- Main plate of a trolley that carries a slewing manipulator. Datum: the slew axis; x runs along the travel.
- Above: a slewing ring on a seat of 1,800 mm outside and 1,640 mm inside diameter, held by 32 M24 bolts on a 1,700 mm circle.
- The ring's inner bolts, on a 1,490 mm circle, turn with the load above and must be tightened from below.
- Hoses and a rotary union pass through the middle.
- Below: axles at x = -1,400 and +1,060, in blocks 280 mm long, from 645 to 845 mm each side of the middle. Two lengthwise beams stand 580 to 620 mm out.
- Switch brackets on top, fixed at x = -975 and -865, 860 mm each side.
- Threads for small fittings, also on top: M12 at x = -1,510, 585 and 710 mm each side.
- Girder flanges limit the width to 1,020 mm each side.
- Overturning moment: about 1,300 kNm.
- Six a year.

One plate has to join ring, beams and axle blocks, so I flame-cut it from 70 mm S355. It is 2,740 × 1,860 mm, which covers both axle blocks and leaves 90 mm to each girder flange.

The moment loads the worst ring bolt with 4 × 1,300/(32 × 1.7) = 96 kN, so all 32 holes are 26 mm clearance holes for preloaded M24. A 1,300 mm opening lets union and hoses through, and still leaves 280 mm of plate on each side for the bolt circles.

The inner bolts would be out of reach once the ring is on. Two 70 mm holes on their 1,490 mm circle admit a socket, and the bolts are tightened as they slew past. Small fittings get blind M12 threads.

The bolt holes are drilled after the trolley is welded, so that distortion doesn't move the bolt circle.

The model, in CadQuery:

```python
"""Deck. The inner ring's bolts are tightened through two holes as they slew past.

The slew axis stands at x = 2500, y = 0; the underside is z = 0."""

from math import radians, tan
import cadquery as cq

PITCH = {3: 0.5, 6: 1, 8: 1.25, 10: 1.5, 12: 1.75, 16: 2, 20: 2.5, 24: 3, 27: 2, 90: 3}
CLEAR = {3: 3.4, 6: 6.6, 8: 9, 10: 11, 12: 13.5, 16: 17.5, 20: 22, 24: 26}
DRILL_POINT = 118
DECK_FRONT = 960
DECK_REAR = 3700
DECK_Y = 930
DECK_T = 70
CLIP_X = 1480
CLIP_HOLES = (45, 155)
DECK_TAPS = [(990, 585), (990, 710), *[(CLIP_X + x, DECK_Y - 70) for x in CLIP_HOLES]]
SLEW_X = 2500
RING_PCD_IN = 1490
RING_PCD_OUT = 1700
RING_BOLTS = 32
ACCESS_D = 70


def tap_hole(m, depth):
    """A blind tapped hole down from z = 0 that ends in the drill's point."""
    pitch = PITCH[m]
    r, drilled = (m - pitch) / 2, depth + 3 * pitch
    return (
        cq.Workplane("XZ")
        .polyline([
            (0, 0),
            (m / 2, 0),
            (m / 2, -depth),
            (r, -depth),
            (r, -drilled),
            (0, -drilled - r / tan(radians(DRILL_POINT / 2))),
        ])
        .close()
        .revolve(360, (0, 0), (0, 1))
    )


SIDES = (-1, 1)

cut = 20
blank = (
    cq.Workplane("XY")
    .box(DECK_REAR - DECK_FRONT, 2 * DECK_Y, DECK_T, centered=(False, True, False))
    .translate((DECK_FRONT, 0, 0))
    .edges("|Z")
    .chamfer(cut)
    .faces(">Z")
    .workplane(origin=(SLEW_X, 0, DECK_T))
    .hole(1300)
    .polarArray(RING_PCD_OUT / 2, 180 / RING_BOLTS, 360, RING_BOLTS)
    .hole(CLEAR[24])
    .polarArray(RING_PCD_IN / 2, 180 / RING_BOLTS, 360, 2)
    .hole(ACCESS_D)
)

tap = tap_hole(12, 25).val()
taps = (
    cq.Workplane("XY", origin=(0, 0, DECK_T))
    .pushPoints([(x, s * y) for x, y in DECK_TAPS for s in SIDES])
    .eachpoint(lambda loc: tap.moved(loc), useLocalCoordinates=True)
)

result = blank.cut(taps)
```
